This is the fixed axle for a sliding door's load roller. It sticks out sideways from a steel web 6 mm thick, through a 6 mm hole, and must stay fast in it for good.

Measured from the web's outer face, the roller's ball bearing is centred at 13 mm. The bearing is a 626: 6 mm bore, 6 mm wide, inner ring 10.2 mm across. Only that ring may be touched, and it must be held both ways without a loose fastener. Behind the web there is 5 mm of free depth before a swivelling arm for most of its swing. At the end of the swing the arm's edge slants in and stops against the web 7 mm to one side of the hole's centre. That leaves 3.7 mm of depth at the centre and 1.5 mm at 4.2 mm to that side.

The roller pushes at right angles to the axle with 250 N in use and 500 N once, without lasting bend. Road water and salt get here. Quantity: 30,000 a year.

The axle is a stud with a collar between two 6 mm spigots. One spigot is riveted behind the web, the other carries the bearing, so no nut or clip can come loose.

The bending is worst at the web's face: 500 × 13 = 6,500 N mm. If the 6 mm tail takes it all, that is 6,500 / 21.2 = 306 MPa. I therefore choose bolt steel 23MnB4 over softer heading wire. It is cold extruded and left unhardened so that both ends can still be formed.

The collar is 10 mm long, which sets the bearing's place, and 9.5 mm across, so it backs the inner ring and stays off everything that turns. The rivet head is 8.4 mm across and 1.8 mm high, with its edge rounded to 0.9 mm. As drawn it clears the arm by less than 0.1 mm at the end of the swing, and paint or a slightly high head uses that up, so it would strike. This must change: the riveting tool must round the edge to 1.8 mm, right down to the web, which leaves 0.4 mm. At the outer end the metal beyond the bearing is hollow with a 0.8 mm wall. It flares over the inner ring to 7.4 mm without swelling the seat. Zinc plating protects it.

CAD program (CadQuery, mm):

```python
"""Axle."""

import math

import cadquery as cq

SHEET_T = 3
TAIL_D = 6  # the riveted tail
SET_D, SET_H = 1.4, 0.3  # a riveted head, in tail diameters
FLARE, FLARE_T = 0.7, 0.8  # reach and wall of a hollow end that is flared over a bearing's inner ring
EDGE, DIE_R = 0.4, 0.2  # broken edges; corners in a heading die
LAP_Y = 19
BEARING_BORE = 6
BEARING_W = 6
AXLE_D, WHEEL_Y = 9.5, 35
COLLAR_L = WHEEL_Y - BEARING_W / 2 - LAP_Y - SHEET_T


def rounded(corners):
    """A closed profile from square corners (x, y) or (x, y, radius); the first and last are sharp."""
    profile = cq.Workplane("XZ").moveTo(*corners[0][:2])
    for before, corner, after in zip(corners, corners[1:], corners[2:]):
        point = cq.Vector(*corner[:2])
        if corner[2:]:
            radius = corner[2]
            back = (cq.Vector(*before[:2]) - point).normalized() * radius
            ahead = (cq.Vector(*after[:2]) - point).normalized() * radius
            start = point + back
            middle = point + (back + ahead) * (1 - math.sqrt(0.5))
            profile = profile.lineTo(start.x, start.y).threePointArc(middle, point + ahead)
        else:
            profile = profile.lineTo(point.x, point.y)
    return profile.lineTo(*corners[-1][:2]).close()


def riveted(d, z, way):
    """Corners of a tail of diameter d that is riveted over the face at z, from the axis outward."""
    crown = z + way * SET_H * d
    return [(0, crown), (SET_D * d / 2, crown, SET_H * d / 2), (SET_D * d / 2, z), (d / 2, z)]


def flared(d, z):
    """The same for a hollow end that is flared over a bearing, so that the seat below doesn't swell."""
    hollow, rim, crown = d / 2 - FLARE_T, d / 2 + FLARE, z + FLARE_T
    return [(0, z), (hollow, z, DIE_R), (hollow, crown, EDGE), (rim, crown, EDGE), (rim, z), (d / 2, z)]


def stud_section(root, collar_d, collar_l, end):
    """A collar between the tail that is riveted into the web and the seat of a bearing."""
    return [*root, (root[-1][0], 0), (collar_d / 2, 0, DIE_R), (collar_d / 2, collar_l, DIE_R),
            (end[-1][0], collar_l), *end[::-1]]


corners = stud_section(riveted(TAIL_D, -2 * SHEET_T, -1), AXLE_D, COLLAR_L,
                       flared(BEARING_BORE, COLLAR_L + BEARING_W))

result = rounded(corners).revolve(360, (0, 0), (0, 1))
```
